- Head of a greenhouse robot; keeps cameras and sensors dry. 20 a year.
- Datum: neck joint's centre, y forward, z up.
- Neck: stands on the torso's top, an oval 186 wide and 172 deep; four M5 on 140, from below; 60 for cables.
- Face unit: body 293 × 205, flange 306 × 218, centred at y 75, z 188, leaning back 18°. In its plane, M6 ports: four at 33 pitch, 136 below centre; one 131 above.
- Rear hatch: upright, y −156, z 163, spigot 163 × 123, M3 at x ±92.
- Wind sensor: y −44, z 353, three M4 on 50, driven from below; in the middle a 12 stem with its cable.
- Sides: M16 cameras at y −26, z 247; caps snapping into 25 holes at y 0, z 155.
- Drain tube, 14: from y 100, z 37, down parallel to the face. Rear vent: 16, z 49.
- Push: 60 N at z 298.

One closed skin with many openings suits rotomoulding: HDPE, 4 mm thick, with every hole routed or drilled afterwards. The mould parts into a left and a right half. Face, hatch, neck and sensor seats are all square to the middle plane, so none of them locks in it.

The face opening is 295 × 207 mm, 1 mm clear of the unit all round. A moulded face isn't flat enough for a gasket, so a band 6 mm wide round the opening is routed 1 mm deep, which leaves 3 mm of wall.

The push bends the neck with 60 × 0.298 = 18 N m. Its screws stand 99 mm apart, so each takes about 90 N, through 7 mm holes for rivet nuts. Beside the 60 mm cable hole, two 11 mm holes in the neck's floor let a long driver reach the wind sensor's rear screws. The hatch's two screws get 4 mm holes for heat-set inserts.

The model, in FreeCAD:

```python
"""Head shell. The brief's datum, the neck joint's centre, lies at (0, 48, 775) here."""

import math
import FreeCAD as App
import Part
from FreeCAD import Vector

CLEAR = {3: 3.4, 4: 4.5, 5: 5.5, 6: 6.6}  # ISO 273 medium clearance holes


def polar(radius, angle):
    return radius * math.cos(math.radians(angle)), radius * math.sin(math.radians(angle))


def pos(x, y, z=0):
    return App.Placement(Vector(x, y, z), App.Rotation())


def tipped(x, y, z, angle):
    """A frame at a point, turned about x."""
    return App.Placement(Vector(x, y, z), App.Rotation(Vector(1, 0, 0), angle))


RIVET_NUT_HOLE = 7
WALL = 4
NECK_Z = 775
NECK_Y = 48
TORSO_SIZES = [  # height, half width, half depth, fullness
    (275, 213, 162, 3.2), (318, 212, 162, 3.0), (355, 211, 167, 2.6), (392, 214, 175, 2.3), (435, 217, 181, 2.2), (480, 211, 178, 2.2),
    (530, 192, 165, 2.2), (590, 162, 143, 2.2), (660, 129, 116, 2.2), (715, 109, 99, 2.2), (775, 93, 86, 2.2), (800, 89, 83, 2.2)]
NECK_PCD = 140
NECK_BORE = 60
NECK_HOLES = [polar(NECK_PCD / 2, 45 + 90 * k) for k in range(4)]
WASHER_T, WASHER_SQUEEZE = 2, 0.3
WASHER = WASHER_T - WASHER_SQUEEZE
HEAD_ROWS = [  # depth behind y = 0, half width, underside, crown, fullness below and above
    (-200, 172, 816, 1100, 2.6, 3), (-168, 182, 799, 1114, 2.6, 3), (-128, 189, 785, 1123, 2.4, 3), (-78, 193, 775, 1126, 2.2, 2.9), (-28, 191, 772, 1117, 2.15, 2.7),
    (22, 179, 780, 1097, 2.15, 2.5), (66, 153, 805, 1068, 2.2, 2.4), (108, 102, 860, 1016, 2.3, 2.3), (126, 54, 897, 979, 2.2, 2.2), (132, 5, 934, 942, 2, 2)]
FACE_Y, FACE_Z, FACE_TILT, FACE_RADIUS, NECK_BLEND = 123, 963, 18, 12, 14
FACE = tipped(0, FACE_Y, FACE_Z, 90 + FACE_TILT)  # z points into the head
BEZEL = (293, 205)
BEZEL_CORNER = 8
BEZEL_PLAY = 1
BEZEL_OPENING = (BEZEL[0] + 2 * BEZEL_PLAY, BEZEL[1] + 2 * BEZEL_PLAY, BEZEL_CORNER + BEZEL_PLAY)
SKIM, SKIM_W = 1, 6  # the flange's seat is routed flat, deeper than the moulding strays
BEZEL_SEAT = (BEZEL_OPENING[0] + 2 * SKIM_W, BEZEL_OPENING[1] + 2 * SKIM_W, BEZEL_OPENING[2] + SKIM_W)
MOUTH_DOWN, MOUTH_PITCH, BROW_UP = 136, 33, 131
MOUTH_X = [MOUTH_PITCH * (k - 1.5) for k in range(4)]
PORT_SPOTS = [(x, -MOUTH_DOWN) for x in MOUTH_X] + [(0, BROW_UP)]
PORT_HOLE = CLEAR[6]
DUCT = (132, 30, 56)
TRAP_DEEP = 22
CHIN_TUBE = (10, 14, 20)
CHIN_HOLE = 13.5
CHIN_SEAT = tipped(0, -DUCT[1] / 2, TRAP_DEEP + 0.5 - CHIN_TUBE[0] / 2, 90)
DUCT_SEAT = FACE * pos(0, -MOUTH_DOWN, WALL + WASHER)
HATCH_Y = -108
HATCH_Z = 938
HATCH_OPENING = (164, 124, 56)
HATCH = tipped(0, HATCH_Y, HATCH_Z, 90)
HATCH_HOLES = [(-92, 0), (92, 0)]
HATCH_INSERT_HOLE = 4
SIDE_Y = 48
SIDE_Z = 930
SIDE_HOLE = 25
EAR_Y = 22
EAR_Z = 1022
EAR_HOLE = 16.2
VENT_Z, VENT_HOLE = 824, 16
MAST_Y, MAST_Z, MAST_BOSS_D, MAST_BLEND, MAST_BORE = 4, 1128, 70, 5, 20
MAST_HOLES = [polar(25, 90 + 120 * k) for k in range(3)]
MAST_DRIVER_HOLE = 11


def fair(rows, count):
    """That many rows at even steps on a smooth curve through the given ones."""
    steps = [math.dist(a[:4], b[:4]) ** 0.75 for a, b in zip(rows, rows[1:])]
    rates = [[(v - u) / h for u, v in zip(a, b)] for a, b, h in zip(rows, rows[1:], steps)]
    slopes = [rates[0], *([(p * k + q * h) / (h + k) for p, q in zip(a, b)] for a, b, h, k in zip(rates, rates[1:], steps, steps[1:])), rates[-1]]
    out = []
    for i in range(count):
        s, k = i * sum(steps) / (count - 1), 0
        while k < len(steps) - 1 and s > steps[k]:
            s, k = s - steps[k], k + 1
        t, h = s / steps[k], steps[k]
        out.append([(1 + 2 * t) * (1 - t) ** 2 * a + t * (1 - t) ** 2 * h * p + t * t * (3 - 2 * t) * b + t * t * (t - 1) * h * q
            for a, b, p, q in zip(rows[k], rows[k + 1], slopes[k], slopes[k + 1])])
    return out


def oval(z, half, y0, y1, below, above, around):
    """Points round one row: fullness 2 is an ellipse, 3 a well-filled oval."""
    points = []
    for k in range(around):
        c, s = polar(1, 360 * k / around - 90)
        n = above if s > 0 else below
        r = (abs(c) ** n + abs(s) ** n) ** (1 / n)
        points.append(Vector(half * c / r, (y0 + y1) / 2 + (y1 - y0) / 2 * s / r, z))
    return points


def closed(points):
    curve = Part.BSplineCurve()
    curve.interpolate(Points=points, PeriodicFlag=True, Parameters=[float(k) for k in range(len(points) + 1)])
    return Part.Wire([curve.toShape()])


def lofted(rows, inset=0, count=20, around=32):
    """The loft along z through the rows, or the surface that lies inset inside it."""
    rings, wires = [oval(*row, around) for row in fair(rows, count)], []
    for i, ring in enumerate(rings):
        before, after = rings[max(i - 1, 0)], rings[min(i + 1, count - 1)]
        points = []
        for k, p in enumerate(ring):
            normal = (ring[(k + 1) % around] - ring[k - 1]).cross(after[k] - before[k])
            normal.normalize()
            points.append(p - normal * inset)
        if i in (0, count - 1):
            level = sum(q.z for q in points) / around
            points = [Vector(p.x, p.y, level) for p in points]
        wires.append(closed(points))
    return Part.makeLoft(wires, True, False, False, 8)


def skull(inset=0):
    return lofted(HEAD_ROWS, inset).rotated(Vector(0, 0, 0), Vector(1, 0, 0), 90)


def seat(body, start, way):
    """The frame on the skin where a line from start meets it, with z pointing out."""
    line = Part.makeLine(start, start + way * 300)
    point = min((v.Point for v in line.common(body).Vertexes), key=lambda p: (p - start).Length)
    skin = max(body.Faces, key=lambda f: f.Area)
    normal = skin.normalAt(*skin.Surface.parameter(point))
    return App.Placement(point, App.Rotation(Vector(0, 0, 1), normal))


SKULL = skull()
SIDES = [seat(SKULL, Vector(side * 300, SIDE_Y, SIDE_Z), Vector(-side, 0, 0)) for side in (-1, 1)]
EARS = [seat(SKULL, Vector(side * 300, EAR_Y, EAR_Z), Vector(-side, 0, 0)) for side in (-1, 1)]
CHIN = DUCT_SEAT * CHIN_SEAT
VENT = seat(SKULL, Vector(0, -300, VENT_Z), Vector(0, 1, 0))
FLIP = tipped(0, 0, 0, 180)


def rod(d, low, high, frame):
    """A cylinder on the frame's z between two heights."""
    return Part.makeCylinder(d / 2, high - low, Vector(0, 0, low)).transformed(frame.toMatrix())


def hole(d, frame):
    """A drill through the wall, for a frame on the skin with z pointing out."""
    return rod(d, -2 * WALL, WALL, frame)


def slab(size, low, high, frame):
    """A plate with rounded corners between two heights on the frame's z."""
    width, height, corner = size
    box = Part.makeBox(width, height, high - low, Vector(-width / 2, -height / 2, low))
    upright = [e for e in box.Edges if e.BoundBox.XLength < 1 and e.BoundBox.YLength < 1]
    return box.makeFillet(corner, upright).transformed(frame.toMatrix())


def rings_between(shape, low, high):
    """The edges round a joint whose centres lie between two heights."""
    return [e for e in shape.Edges if e.BoundBox.XLength > 20 and low < e.CenterOfMass.z < high]


def head_form(inset=0):
    """The closed outside of the head, or with inset its inside."""
    _, half, deep, n = next(row for row in TORSO_SIZES if row[0] == NECK_Z)
    neck = Part.Face(closed(oval(NECK_Z - 30, half - inset, NECK_Y - deep + inset, NECK_Y + deep - inset, n, n, 32)))

    behind_face = Part.makeBox(600, 600, 600, Vector(-300, -300, inset)).transformed(FACE.toMatrix())
    form = skull(inset).common(behind_face)
    flat = max((f for f in form.Faces if isinstance(f.Surface, Part.Plane)), key=lambda f: f.Area)
    form = form.makeFillet(FACE_RADIUS - inset, flat.Edges)
    form = form.common(Part.makeBox(600, 600, 600, Vector(-300, HATCH_Y + inset, 650)))

    form = form.fuse(neck.extrude(Vector(0, 0, 90)))
    form = form.makeFillet(NECK_BLEND + inset, rings_between(form, NECK_Z - 20, NECK_Z + 50))

    form = form.fuse(Part.makeCylinder(MAST_BOSS_D / 2 - inset, 90, Vector(0, MAST_Y, MAST_Z + 20 - 90)))
    form = form.makeFillet(MAST_BLEND + inset, rings_between(form, MAST_Z - 45, MAST_Z))

    return form.common(Part.makeBox(600, 600, MAST_Z - NECK_Z - 2 * inset, Vector(-300, -300, NECK_Z + inset)))


outside, inside = head_form(), head_form(WALL)

cutters = [
    slab(BEZEL_OPENING, -2 * WALL, 2 * WALL, FACE),
    slab(BEZEL_SEAT, -SKIM, SKIM, FACE),
    rod(CHIN_HOLE, 0, CHIN_TUBE[2] + WALL, CHIN),
]
cutters += [hole(PORT_HOLE, FACE * pos(*spot) * FLIP) for spot in PORT_SPOTS]
cutters.append(slab(HATCH_OPENING, -2 * WALL, WALL, HATCH))
cutters += [hole(HATCH_INSERT_HOLE, HATCH * pos(*spot)) for spot in HATCH_HOLES]  # for heat-set inserts
cutters += [hole(EAR_HOLE, frame) for frame in EARS]
cutters.append(hole(VENT_HOLE, VENT))
cutters += [hole(SIDE_HOLE, frame) for frame in SIDES]  # the side caps snap into these
cutters.append(hole(MAST_BORE, pos(0, MAST_Y, MAST_Z)))
cutters += [hole(CLEAR[4], pos(x, MAST_Y + y, MAST_Z)) for x, y in MAST_HOLES]
cutters.append(hole(NECK_BORE, pos(0, NECK_Y, NECK_Z) * FLIP))
cutters += [hole(RIVET_NUT_HOLE, pos(x, NECK_Y + y, NECK_Z) * FLIP) for x, y in NECK_HOLES]
cutters += [hole(MAST_DRIVER_HOLE, pos(x, MAST_Y + y, NECK_Z) * FLIP) for x, y in MAST_HOLES[1:]]  # the driver's way to the rear mast screws

shell = outside
for cutter in cutters:
    shell = shell.cut(cutter)

result = shell.cut(inside)
Part.show(result)
```
